Skin for the front end of a mobile robot, 200 a year. x runs to the right from the middle, y forward from the wheel axis, z up from the floor.

The floor plate behind is 545 x 755 with 62.5 corners. Below, a skirt ends at z 66; side skins end at y 174.5; a cover slot begins at z 185. M4 threads in frame flanges at x ±273 stand at y 187, z 106 and 166.

Through the front must pass:
- the battery, 208 wide, z 67 to 167, sliding straight out; its hatch has four M4 screws at x ±120, z 82 and 146
- two charging contacts, oblong 54 x 24, at x 178, z 98 and 152, with M4 screws 20 above and below each
- a stop button housing, 50 in diameter with a 58 flange, at x -180, z 140.

People brush against it. It comes off for service.

One band of 2 mm DC01 goes round the whole end, laser-cut flat with all its openings, then rolled at the two corners and powder coated. It is 550 wide, with 65 outer corner radii that follow the floor plate with 0.5 of gap. The legs run back to y 175, with two 4.5 holes each for the flange screws.

The flat front reaches x ±210. That just holds the contact slots, which end at 205, and the button's flange, which ends at 209.

The battery opening is 216 wide, reaches z 171 and is open at the bottom. A strip below it would stand in the way of a pack that runs 1 mm above the skirt. Over the opening 14 mm of band remains to join the two halves. Clinch nuts in 5.4 holes take the hatch screws, as 2 mm is thin for an M4 thread.

CAD program (FreeCAD, mm):

```python
"""Front shell. Modelled at the rear end, with its face at y -380; half a turn about z brings it to the front, where the brief's x and y hold."""

import FreeCAD as App
import Part
from FreeCAD import Vector

BASE_W, BASE_L, BASE_R = 550, 760, 65
SHELL_T, SHELL_TOP, SKIRT_TOP = 2, 185, 66
SEAM_Y, SEAM = 175, 0.5  # where end shells and side shells meet
CONTROL_Z = 140
STOP_BUTTON_X = 180
CLEAR = {3: 3.4, 4: 4.5, 5: 5.5, 6: 6.6, 8: 9}  # clearance holes
CLINCH_HOLE = 5.4
SHELL_SCREW_Z = (46, 106, 166)
END_SCREW_Y = SEAM_Y + 12
HATCH_OPEN_W = 216
HATCH_OPEN_TOP = 171
HATCH_SCREWS = [(x, z) for x in (-120, 120) for z in (82, 146)]
CONTACT_X = 178
CONTACT_Z = (98, 152)
NOSE = (54, 24)
BLOCK_HOLES = 40
END_FACE = (BASE_L / 2 - 10, BASE_L / 2 + 10)
END_DEPTH = END_FACE[1] - END_FACE[0]


def holes(d, spots):
    """Round cutters through the end face, at x and z."""
    return [Part.makeCylinder(d / 2, END_DEPTH, Vector(x, -END_FACE[1], z), Vector(0, 1, 0))
            for x, z in spots]


def slot(w, h, x, z):
    """A cutter with round ends through the end face, centred at x and z."""
    r, c, y = h / 2, (w - h) / 2, -END_FACE[1]
    a, b = Vector(x - c, y, z - r), Vector(x + c, y, z - r)
    p, q = Vector(x + c, y, z + r), Vector(x - c, y, z + r)
    outline = Part.Wire([
        Part.LineSegment(a, b).toShape(),
        Part.Arc(b, Vector(x + c + r, y, z), p).toShape(),
        Part.LineSegment(p, q).toShape(),
        Part.Arc(q, Vector(x - c - r, y, z), a).toShape(),
    ])
    return Part.Face(outline).extrude(Vector(0, END_DEPTH, 0))


def both(half):
    return (-half, half)


def end_block(inset, front, z):
    """A block inset from the outside of the base, from the rear end to y front, with its rear corners rounded."""
    x, y = BASE_W / 2 - inset, BASE_L / 2 - inset
    block = Part.makeBox(2 * x, front + y, z[1] - z[0], Vector(-x, -y, z[0]))
    corners = [e for e in block.Edges
               if e.BoundBox.ZLength > 1 and abs(e.CenterOfMass.y + y) < 0.01]
    return block.makeFillet(BASE_R - inset, corners)


def end_band(z, screws):
    """Sheet round the rear end from seam to seam, with the holes in its legs."""
    band = end_block(0, -SEAM_Y, z).cut(end_block(SHELL_T, -SEAM_Y + 10, (z[0] - 10, z[1] + 10)))
    return band.cut([
        Part.makeCylinder(CLEAR[4] / 2, BASE_W + 20, Vector(-BASE_W / 2 - 10, -END_SCREW_Y, s), Vector(1, 0, 0))
        for s in screws
    ])


def make_front_shell():
    shell = end_band((SKIRT_TOP + SEAM, SHELL_TOP), SHELL_SCREW_Z[1:])
    hatch = Part.makeBox(HATCH_OPEN_W, END_DEPTH, 2 * HATCH_OPEN_TOP,
                         Vector(-HATCH_OPEN_W / 2, -END_FACE[1], -HATCH_OPEN_TOP))
    hatch = hatch.makeFillet(4, [e for e in hatch.Edges if e.BoundBox.YLength > 1])
    cutters = [hatch]
    cutters += holes(CLINCH_HOLE, HATCH_SCREWS)
    cutters += holes(STOP_CUP_D + 0.4, [(STOP_BUTTON_X, CONTROL_Z)])
    for z in CONTACT_Z:
        cutters.append(slot(NOSE[0] + 0.6, NOSE[1] + 0.6, -CONTACT_X, z))
        cutters += holes(CLEAR[4], [(-CONTACT_X, z + v) for v in both(BLOCK_HOLES / 2)])
    return shell.cut(cutters)


STOP_CUP_D = 50

result = make_front_shell()
Part.show(result)
```
